Along each upper side of a driver's cab, one member ties the pillars together and carries the roof. Measure from the rear face of the rear pillar, a 50.8 mm square tube. The front pillar leans forward by 15°, and its front face meets this member's underside at 1,444 mm. The bow over the windscreen, also 50.8 mm square, butts against the inner side from 1,423 to 1,473 mm. The roof deck lies on top and needs a flat seat. Roof, blower and lamps weigh about 75 kg; tripled for bumps, each side carries 1.1 kN. The free span between the pillars is 1,340 mm. Two per cab make four a year, for outdoor use.

Pillars and bow are 50.8 mm square, so a square tube of the same size gives them flush faces to weld to and gives the roof deck a flat seat.

With 4.76 mm of wall its section modulus is about 11.4 cm³. Taken as one load in mid-span, 1.1 kN bends it with 0.37 kNm, or 32 MPa. S235 is plenty, and it welds easily.

The length is 1,476 mm. The rear end is flush with the rear pillar. The front end runs 32 mm past the front pillar's face, so the whole end of the bow lands on the side wall, with 2.6 mm left for the weld. Both ends are sawn square. The front one is open, and can take a standard plug. The rear one can't: the rear window laps over its lower inner corner, where the plug's head would lie. Left open, that end would let in rain, so a 3 mm plate of S235, 41 mm square with its corners rounded by 3 mm, closes it. The plate's outer edges are bevelled by 1.5 mm, so that the weld all round still seals once it is ground flush, before painting.

CAD program (FreeCAD, mm):

```python
"""Cab top rail. The tube runs forward along z, from its rear end at z = 0. The constants are places on the vehicle, with x forward and z up from the ground."""

import math
import FreeCAD as App
import Part
from FreeCAD import Vector

T5 = 4.76
FRAME_Z = 1600
RAIL = (76.2, 177.8, 6.35)
FRAME_TOP = FRAME_Z + RAIL[1]
CAB_RISE = 50
CAB_TUBE = (50.8, 50.8, 4.76)
FLOOR_Z = FRAME_TOP + CAB_RISE
CAB_TOP = 3310
CAB_SIZE, FLOOR_TOP = CAB_TUBE[0], FLOOR_Z + T5
SILL_TOP = FLOOR_TOP + CAB_SIZE
REAR_PILLAR = [(1440, 0, SILL_TOP), (1440, 0, 2190), (1265, 0, 2975), (1265, 0, CAB_TOP)]
FRONT_FOOT = 2275
RAKE = 15
RAIL_NOSE = 32
END_PLATE = 3  # closes the rear end, where the window leaves no room for a plug


def cos(degrees):
    return math.cos(math.radians(degrees))


def tan(degrees):
    return math.tan(math.radians(degrees))


def rounded_rectangle(width, height, radius):
    x, y = width / 2, height / 2
    i, j = x - radius, y - radius
    up = Vector(0, 0, 1)
    return Part.Face(Part.Wire([
        Part.makeLine(Vector(-i, -y, 0), Vector(i, -y, 0)),
        Part.makeCircle(radius, Vector(i, -j, 0), up, 270, 360),
        Part.makeLine(Vector(x, -j, 0), Vector(x, j, 0)),
        Part.makeCircle(radius, Vector(i, j, 0), up, 0, 90),
        Part.makeLine(Vector(i, y, 0), Vector(-i, y, 0)),
        Part.makeCircle(radius, Vector(-i, j, 0), up, 90, 180),
        Part.makeLine(Vector(-x, j, 0), Vector(-x, -j, 0)),
        Part.makeCircle(radius, Vector(-i, -j, 0), up, 180, 270),
    ]))


def section_of(section):
    """The cross section of a box tube (width, height, wall)."""
    width, height, wall = section
    outer = rounded_rectangle(width, height, 1.5 * wall)
    inner = rounded_rectangle(width - 2 * wall, height - 2 * wall, 0.5 * wall)
    return outer.cut(inner).Faces[0]


def front_x(z):
    """The middle of the windscreen pillar at this height."""
    return FRONT_FOOT + (z - SILL_TOP) * tan(RAKE)


def screen_x(z):
    return front_x(z) + CAB_SIZE / 2 / cos(RAKE)


TOP_RAIL_X = (REAR_PILLAR[3][0] - CAB_SIZE / 2, screen_x(CAB_TOP) + RAIL_NOSE)
length = TOP_RAIL_X[1] - TOP_RAIL_X[0]

piece = section_of(CAB_TUBE).extrude(Vector(0, 0, length))
plate_size = CAB_SIZE - CAB_TUBE[2]
plate = Part.makeBox(plate_size, plate_size, END_PLATE, Vector(-plate_size / 2, -plate_size / 2, 0))
piece = piece.fuse(plate).removeSplitter()  # the plate, drawn as one with the walls it is welded to

result = piece
Part.show(result)
```
